- Sits between a robot's forearm and its wrist housing. Holds two motors behind and the tail bearings of the two shafts they drive in front.
- Datum: forearm axis, y across, z up.
- Motors: y −27.5, z 57.5 and y 27.5, z 60. Pilot 36 x 2.5 high, four M4 on 62. Each carries a pinion 19 across that passes forward.
- Shaft bearings, 8 x 16 x 5: y −27.5, z 77.5 and y 27.5, z 80. They must float endways.
- Wrist bolts, M6: (±41, 21), (±8, 101). Two M4 threads in the wrist at (±46, 93).
- Dowels, 4 mm: to the forearm (±24, 101), to the wrist (±55, 64).
- A 50 mm passage on the axis stays open.
- The forearm's end is 128 wide and reaches z 114.
- Carries the wrist with 12 kg, 310 mm ahead.
- 3,000 a year.

Gear centres and the wrist's alignment both pass through this plate, so I mill it from 6061-T6 plate and hold each pair of dowel holes within 0.02 mm.

Thickness is settled where a motor's pilot and the neighbouring shaft's bearing overlap. The pilot recess is 3 mm deep from behind, the bearing seat with its relief 5.8 mm from the front. At 10 mm, 1.2 mm of metal stays between them; at 9 it would be 0.2. The seat is 0.5 mm deeper than the bearing, so the bearing can float.

A 20 mm hole lets each 19 mm pinion through, so motor and pinion go in as one. The motor screws' threads run right through the plate. The wrist bolts pass through clear holes and clamp the plate flat between its neighbours, so it works in compression. Two sunk M4 screws hold plate and wrist together on the bench. The lower edge arches over the passage, 27 mm above the axis.

CAD program (OpenSCAD, mm):

```openscad
// Motor plate. x runs forward along the forearm's axis from the wrist's centre: the plate's back lies at -185, its front at -175.

$fn = 192;
EPS = 0.1;

LEAD = 0.5;  // lead-in chamfer

MOTOR_PILOT = 36;
MOTOR_CIRCLE = 62;
MOTOR_SCREW = 4;
OFFSET = 27.5;  // of the pinions' axes
SHAFT_BEARING = [8, 16, 5];
FORE_X1 = -185;
WRIST_FLANGE = [[-48, 13, 6], [-32, 13, 2], [-18, 27, 10], [18, 27, 10], [32, 13, 2], [48, 13, 6], [64, 34, 20], [64, 113, 42], [-64, 113, 42], [-64, 34, 20]];
PLATE_T = 10;
WRIST_BOLTS_IN = [[-41, 21], [41, 21]];
WRIST_BOLTS_OUT = [[-8, 101], [8, 101]];
WRIST_DOWELS = [[-55, 64], [55, 64]];
PLATE_SCREWS = [[-46, 93], [46, 93]];
FORE_DOWELS = [[-24, 101], [24, 101]];
WRIST_MODULE = 1;
WRIST_TEETH = [17, 23];
WRIST_SHAFTS = [[-OFFSET, 77.5], [OFFSET, 80]];  // J5, J6
WRIST_MOTORS = [for (p = WRIST_SHAFTS) p - [0, WRIST_MODULE * (WRIST_TEETH[0] + WRIST_TEETH[1]) / 2]];

function unit(v) = v / norm(v);
function xy(p) = [p[0], p[1]];

// The arc that rounds the corner p between its neighbours a and b.
function bend(a, p, b, r) =
    let (
        u = unit(a - p),
        v = unit(b - p),
        half = acos(u * v) / 2,
        centre = p + unit(u + v) * r / sin(half),
        start = p + u * r / tan(half) - centre,
        from = atan2(start[1], start[0]),
        sweep = sign(cross(v, u)) * (180 - 2 * half),
        n = ceil($fn * abs(sweep) / 360)
    )
    [for (k = [0 : n]) centre + r * [cos(from + sweep * k / n), sin(from + sweep * k / n)]];

// A polygon through corners [x, y, radius].
module outline(points) {
    n = len(points);
    polygon([
        for (i = [0 : n - 1])
            each bend(xy(points[(i + n - 1) % n]), xy(points[i]), xy(points[(i + 1) % n]), points[i][2])
    ]);
}

// The cutters have their mouth at z = 0 and go down.

// A stepped bore with a lead-in: each step is [diameter, depth from the mouth].
module seat(outer, inner) {
    r = outer[0] / 2;
    rotate_extrude()
        polygon([
            [0, EPS], [r + LEAD, EPS], [r + LEAD, 0], [r, -LEAD],
            [r, -outer[1]], [inner[0] / 2, -outer[1]],
            [inner[0] / 2, -inner[1]], [0, -inner[1]]
        ]);
}

module hole(d, depth) {
    translate([0, 0, -depth])
        cylinder(d = d, h = depth + EPS);
}

module reamed(d, depth) {
    drill = d - 0.2;
    deep = depth + 1;
    rotate_extrude()
        polygon([
            [0, EPS], [d / 2, EPS], [d / 2, -depth], [drill / 2, -depth],
            [drill / 2, -deep], [0, -deep - drill / 2 * tan(20)]
        ]);
}

module at_back(points) {
    for (p = points)
        translate(p) mirror([0, 0, 1]) children();
}

module at_front(points) {
    for (p = points)
        translate([p[0], p[1], PLATE_T]) children();
}

module plate_cuts() {
    // motor pilots
    at_back(WRIST_MOTORS)
        seat([MOTOR_PILOT, 3], [20, PLATE_T + 0.5]);

    // motor screws
    at_back(WRIST_MOTORS)
        for (a = [45 : 90 : 315])
            rotate([0, 0, a])
                translate([MOTOR_CIRCLE / 2, 0, 0])
                    hole(MOTOR_SCREW, PLATE_T + EPS);

    // wrist bolts
    at_back(concat(WRIST_BOLTS_IN, WRIST_BOLTS_OUT))
        hole(6.6, PLATE_T + EPS);

    // plate screws
    at_back(PLATE_SCREWS) {
        hole(4.5, PLATE_T + EPS);
        hole(8, 5);
    }

    // shaft bearings
    at_front(WRIST_SHAFTS)
        seat([SHAFT_BEARING[1], SHAFT_BEARING[2] + 0.5], [13, SHAFT_BEARING[2] + 0.8]);

    // dowels
    at_front(WRIST_DOWELS)
        reamed(4, 6.5);

    // forearm dowels
    at_back(FORE_DOWELS)
        reamed(4, 6);
}

module plate() {
    translate([FORE_X1, 0, 0])
        rotate([90, 0, 90])
            difference() {
                linear_extrude(PLATE_T)
                    outline(WRIST_FLANGE);
                plate_cuts();
            }
}

plate();
```
